Two of these parts grip a worm wheel and an arm's root between them, so that the wheel swings the arm. The shoulder's axis is the datum. The wheel is 13.5 mm thick, sits on a 16 mm axle and has four 5.5 mm holes on a 32 mm circle, at 45° to the arm. The arm ends in a tongue, also 13.5 mm thick, that runs from 46 to 82 mm from the axis and meets a shoulder there; its four 5.5 mm holes form an 18 mm square centred at 64 mm. The wheel's drive housing comes within 31 mm of the axis, and side cheeks stand 27 mm from the wheel's mid-plane. At the peak the wheel gives 110 N·m, and with the arm out sideways on a slope 19.5 N·m bends the pair sideways. Make six a year.

The wheel and the tongue have the same thickness, so two flat plates can clamp both. I cut them by laser from 6 mm 6061-T6 and drill the bolt holes.

Round the axis the outline is a 24 mm radius, which leaves 5 mm of metal outside the wheel's bolt holes and 7 mm to the drive housing. Toward the arm the plate is 35 mm wide and stops 81 mm out, 1 mm short of the tongue's shoulder. Fillets of 15 mm join the two shapes.

At the first pair of arm bolts the two plates together have a section modulus of 1,820 mm³, so 110 N·m gives 60 MPa, far below yield. Sideways, the plates work as a couple 19.5 mm apart, with 1 kN in each.

The axle's hole is 16.2 mm. It slips over the axle with about 0.2 mm of play, less than the 0.5 mm that M5 bolts have in their holes, so the axle centres the plate and the bolts only clamp it.

CAD program (CadQuery, mm):

```python
"""Shoulder fork."""

import cadquery as cq

CLEAR = {3: 3.4, 4: 4.5, 5: 5.5, 6: 6.6, 8: 9}
CUT_PLAY = 0.2
ARM_AXLE = 16
FORK_CIRCLE = 32
SHOULDER = (230, 222)
FORK_T = 6
FORK_R = 24
STEM_TO = 184
TONGUE_L = 36
STEM_BOLTS_X, STEM_BOLTS, FORK_WIDE = -64, (18, 18), 35


def make_shoulder_fork():
    reach = SHOULDER[0] - STEM_TO + TONGUE_L - 1
    tongue = cq.Workplane("XY").center(-reach / 2, 0).rect(reach, FORK_WIDE).extrude(FORK_T)
    fork = cq.Workplane("XY").circle(FORK_R).extrude(FORK_T).union(tongue)
    fork = fork.edges("|Z").edges(">>X[1]").fillet(15)
    fork = fork.edges("|Z and <X").fillet(2)
    return (
        fork.faces(">Z")
        .workplane(origin=(0, 0, 0))
        .hole(ARM_AXLE + CUT_PLAY)
        .polarArray(FORK_CIRCLE / 2, 45, 360, 4)
        .hole(CLEAR[5])
        .center(STEM_BOLTS_X, 0)
        .rarray(*STEM_BOLTS, 2, 2)
        .hole(CLEAR[5])
    )


result = make_shoulder_fork()
```
